A hydraulic robot's base rests on two long side members, 996 mm apart between centres, that lie on concrete. Along the base from the swing axis, 50 mm high cross members are welded to the inner side at -468, -90, 90, 500, 880 and 1,043 mm, and 50 mm posts stand on top at -468, 730 and 1,043 mm. M20 floor anchors pass through at -300, 160 and 900 mm. Sheet covers lie on the outer side, held by M5 screws 25 mm above the floor at -400, 120, 640, 780 and 1,000 mm. Cover sheets also close both ends, at -493.1 and 1,068.1 mm; the second has bends of 2 mm inside radius at its corners. When the arm brakes hard it lifts one member with 4.3 kN, half at -90 and half at 90 mm. We need four a year, indoors.

The member has to be flat on four sides for welding, stiff between anchors, and thick enough to tap. I use 50 x 50 mm box section in S235, sawn to 1,558 mm and drilled in a jig. It matches the height of the cross members and welds without preparation.

The wall is 5 mm, so each M5 cover screw has one full diameter of thread. Between the anchors at -300 and 160 mm the lift makes about 314 N m, which the section carries at roughly 29 MPa. The 22 mm anchor holes go through both walls, on the centre line.

One end stops 3 mm short of the cover sheet, clear of its bends. The tapped holes sit at mid-height and the anchor holes go right through, so the same piece rolled over serves the other side.

The model, in FreeCAD:

```python
"""Base rail. x runs from the swing axis; y and z start at the middle of the section, 25 mm above the floor, with y toward the side covers."""

import FreeCAD as App
import Part
from FreeCAD import Vector

BASE_X = (-495, 1070)
SHEET = 1.9
FRAME_X = (BASE_X[0] + SHEET, BASE_X[1] - SHEET)
RAIL, TAPPED_WALL = 50, 5
ANCHORS_X = (-300, 160, 900)
COVER_SCREWS_X = (-400, 120, 640)
CORNER_SCREWS_X = (780, 1000)
Y, Z = Vector(0, 1, 0), Vector(0, 0, 1)


def rounded_bar(start, end, size, r):
    bar = Part.makeBox(end - start, size, size, Vector(start, -size / 2, -size / 2))
    return bar.makeFillet(r, [e for e in bar.Edges if e.BoundBox.XLength > size])


def hole(points, way, d, depth):
    """Holes from points along way."""
    return [Part.makeCylinder(d / 2, depth, Vector(*p), way) for p in points]


def box_tube(start, end, wall):
    inside = RAIL / 2 - wall
    return rounded_bar(start, end, RAIL, 2 * wall).cut(rounded_bar(start, end, 2 * inside, wall))


def make_base_rail():
    part = box_tube(FRAME_X[0], FRAME_X[1] - 3, TAPPED_WALL)  # short of the corner covers' bends
    holes = hole([(x, RAIL / 2, 0) for x in COVER_SCREWS_X + CORNER_SCREWS_X], -Y, 5, TAPPED_WALL)
    holes += hole([(x, 0, RAIL / 2) for x in ANCHORS_X], -Z, 22, RAIL)  # M20 floor anchors
    return part.cut(holes)


result = make_base_rail()
Part.show(result)
```
